The drive board of a large robot joint needs a path for its power stage's heat, past a spinning brake part, into the aluminium plate below.

- Datum: the plate's deck and the shaft's axis; x points outward through the middle of the power stage.
- The board's underside is 22 mm up. The power stage gives off its heat through it, from x = 25 to 34 and 36 mm wide. A soft pad, 1 mm thick, is squeezed to 0.8 mm there.
- The brake part sweeps radius 32 up to 3.6 mm high.
- Three motor leads rise at x = 39, 7.2 mm apart.
- A hexagon post, 6.4 mm over its corners, stands at x = 43.3, y = −18.4.
- The deck is free to x = 42, except for the leads' notch in the middle.
- Two M3 threads in the deck, at x = 37.2, y = ±14, take 4 mm of screw.
- The motor draws up to 31 A in steady use; air at 50 °C.
- 3,600 needed a year.

The shape is a short bracket: a foot outside the brake part, a roof over it, and a column up to the board. 6061 conducts well and mills cleanly; two set-ups do it, with no tooling.

The top is 9 × 36 mm at 21.2 mm, which squeezes the pad to 0.8 mm. With a pad of 5 W/mK that layer costs 0.0008 / (5 × 0.000324) = 0.5 K per watt.

The underside is cut away to 4.1 mm high as far as x = 33, which clears the brake part by 0.5 mm above and 1 mm outside. The foot reaches x = 41. A slot 21 mm wide, starting at x = 35.5, lets the motor leads up. It leaves two ears 12 mm high, each held by an M3 screw.

The outer corners have a 5 mm radius; a square corner would strike the post.

The model, in build123d:

```python
"""Heat sink."""

import math
from dataclasses import dataclass
from functools import cache
from build123d import *

CLEARANCE = {2: 2.4, 2.5: 2.9, 3: 3.4, 4: 4.5, 5: 5.5, 6: 6.6, 8: 9, 10: 11}
LEAD_IN = 0.4
HUB_LIFT = 0.3  # of the brake hub's flange over the bearing plate
READ_GAP = 0.5
STEADY_FLANGE = 0.8  # of the wire tube's bearing
SINK = (25, 34, 41, 36, 5)  # under the large boards' power stage: radii of its seat's two edges and of its end, wide, corners
SINK_SLOT = (35.5, 21)  # for the motor's leads: radius of the floor, wide
SINK_HOLES = ((37.2, 14), (37.2, -14))
PAD_GAP = 0.8
TUBE_HUB = (1.5, 10, 0.03)  # of the wire tube's flange: wall, long, tight on the tube by
SEAL_CONE, TUBE_LAND = 25, 0.5  # the tube's rear end spreads its seal's lip: angle, wall left at the tip


@dataclass(frozen=True)
class Core:
    """Shaft ends, brake, encoders and board, which two sizes of joint share. Heights count from the bearing plate."""
    name: str
    tube: tuple  # across, wall
    tube_flange: tuple  # across, screw circle, screws
    tube_screw: tuple
    bore: float
    steady: tuple  # the tube's flanged bearing: number, outside, wide, flange, width of its bridge
    tube_seal: tuple  # outside, wide
    tail: float  # both ends of the motor shaft
    flat: float  # from the axis to the flats that drive wave generator and brake
    bearing: tuple  # number, bore, outside, wide, inner ring's outside
    washer: tuple  # the front bearing's wave washer: waves, free height
    retainer: tuple  # across, screw circle, screws
    seal: tuple  # outside, wide
    circlip: tuple  # DIN 471: thick, groove, lug, back
    collar: float  # of the shaft beyond a circlip
    star: tuple  # tip radius, root radius, thick, radius of the flanks
    clutch: tuple  # across its two friction faces, across the hub's sleeve, thickness of the hub's flange and of the washer
    spring: tuple  # nested wave spring, right over the friction faces: outside, bore, strip, waves, working height
    headroom: float  # of the solenoid block over the star
    pin: tuple  # radius at which it stands, across, stroke, across its armature
    solenoid: tuple  # across, long, its pocket
    pull: tuple  # N: of its spring with the pin dropped and drawn in; of the warm coil on the dropped pin, at 44 V
    block: tuple  # outer end, wide, high, length of the pin's guide
    block_screw: tuple
    dowel: tuple  # two spring pins take the brake's blow from block to plate: across, long, from the block's middle
    screw: tuple  # of read head, bridge and heat sink
    ears: float  # under that screw's head
    ring: tuple  # encoder rings: across; from the spring's seat on the motor ring to the circlip's; its pilot in the spring
    standoff: tuple  # thread, long, stud, radius
    standoffs: tuple
    board: float
    grommet: tuple  # hole, flange
    pads: tuple  # for the motor's leads in the board: radius, pitch, hole
    wire_notch: float  # wide
    lead_notch: float  # wide
    plate_screws: tuple  # unevenly spaced, so that the plate goes on one way only
    posts: tuple
    brake_at: float
    head_at: float
    leads_at: float

    @property
    def star_seat(self):
        return HUB_LIFT + self.clutch[2]

    @property
    def star_top(self):
        return self.star_seat + self.star[2]

    @property
    def spring_seat(self):
        return self.star_top + self.clutch[3]

    @property
    def ring_seat(self):
        return self.spring_seat + self.spring[4]

    @property
    def clip_seat(self):
        return self.ring_seat + self.ring[1]

    @property
    def shaft_end(self):
        return round(self.clip_seat + self.circlip[0] + self.collar, 1)

    @property
    def tongue(self):  # the read head's, and the bridge beside it
        return self.shaft_end + READ_GAP

    @property
    def tongue_top(self):
        return self.tongue + self.steady[2]

    @property
    def bridge_top(self):
        return self.tongue_top - STEADY_FLANGE

    @property
    def output_ring(self):
        return self.tongue_top + READ_GAP

    @property
    def nose(self):  # of the shaft, before the wave generator
        return self.circlip[0] + 0.1 + self.collar + LEAD_IN

    @property
    def tube_hub(self):
        return self.tube[0] + 2 * TUBE_HUB[0]

    @property
    def tube_tip(self):  # beyond the output encoder's ring, in whose chamfer the cone begins
        return round((self.tube[1] - TUBE_LAND) / slope(SEAL_CONE) - 0.3, 1)

    @property
    def star_room(self):
        return round(self.star_top + self.headroom, 1)

    @property
    def foot(self):
        return self.star[0] + 1

    @property
    def block_holes(self):
        return [((self.foot + self.block[0]) / 2, side * (self.block[1] / 2 - 3.5)) for side in (1, -1)]

    @property
    def dowel_holes(self):
        return [((self.foot + self.block[0]) / 2, side * self.dowel[2]) for side in (1, -1)]

    @property
    def head_holes(self):
        return [((self.foot + self.block[0]) / 2, side * 6.5) for side in (1, -1)]

    @property
    def bridge_holes(self):
        return [((self.foot + self.block[0]) / 2, side * (self.steady[4] / 2 - 3.5)) for side in (1, -1)]


LARGE = Core("large", tube=(15, 1.5), tube_flange=(40, 30, 4), tube_screw=(3, 8), bore=17, steady=("F6702", 21, 4, 23, 26), tube_seal=(35, 5),
             tail=22, flat=10.2, collar=1.5, bearing=(6805, 25, 37, 7, 28.8), washer=(4, 2), retainer=(50, 43, 6), seal=(32, 4), circlip=(1.2, 21, 4.2, 2.8),
             star=(32, 21, 1.6, 22), clutch=(40, 32.7, 1.7, 1.52), spring=(40, 33, 0.6, 3, 3.3), headroom=0.5, pin=(30, 6, 2.3, 7),
             solenoid=(15.9, 10.5, 16), pull=(1.2, 1.8, 2.6), block=(42, 36, 14, 5), block_screw=(3, 20), dowel=(4, 12, 9),
             screw=(3, 16), ears=12, ring=(40, 0.8, 2.4),
             standoff=(3, 22, 6, 40), standoffs=(30, 150, 290), board=92, grommet=(16, 20), pads=(39, 7.2, 3.4), wire_notch=24, lead_notch=16,
             plate_screws=(60, 120, 210, 300), posts=(45, 135, 225, 315), brake_at=90, head_at=182, leads_at=248)
UP = (Align.CENTER, Align.CENTER, Align.MIN)
DOWN = (Align.CENTER, Align.CENTER, Align.MAX)
OUTWARD = (Align.MIN, Align.CENTER)


def slope(degrees):
    return math.tan(math.radians(degrees))


def drilled(at, d, depth):
    with Locations(*at):
        Cylinder(d / 2, depth, align=DOWN, mode=Mode.SUBTRACT)


NOTCH_CORNER = 3.5
SINK_TOP = LARGE.standoff[1] - PAD_GAP


def sink_outline():
    start, _, end, wide, corner = SINK
    with BuildSketch() as outline:
        with Locations((start, 0)):
            Rectangle(end - start, wide, align=OUTWARD)
        fillet(outline.vertices().group_by(Axis.X)[-1], corner)
        with Locations((SINK_SLOT[0], 0)):
            RectangleRounded(end, SINK_SLOT[1], NOTCH_CORNER, align=OUTWARD, mode=Mode.SUBTRACT)
    return outline.sketch


@cache
def make_heat_sink():
    """Leads the power stage's heat past the brake star into the bearing plate, and so to the housing."""
    (_, edge, end, wide, _), ears = SINK, LARGE.ears
    with BuildPart() as sink:
        extrude(sink_outline(), SINK_TOP, dir=(0, 0, 1))
        Box(2 * LARGE.foot, wide, LARGE.star_room, align=UP, mode=Mode.SUBTRACT)
        with Locations((edge, 0, ears)):
            Box(end, wide, SINK_TOP, align=(Align.MIN, Align.CENTER, Align.MIN), mode=Mode.SUBTRACT)
        drilled([Pos(x, y, ears) for x, y in SINK_HOLES], CLEARANCE[LARGE.screw[0]], ears)
    return sink.part


result = make_heat_sink()
```
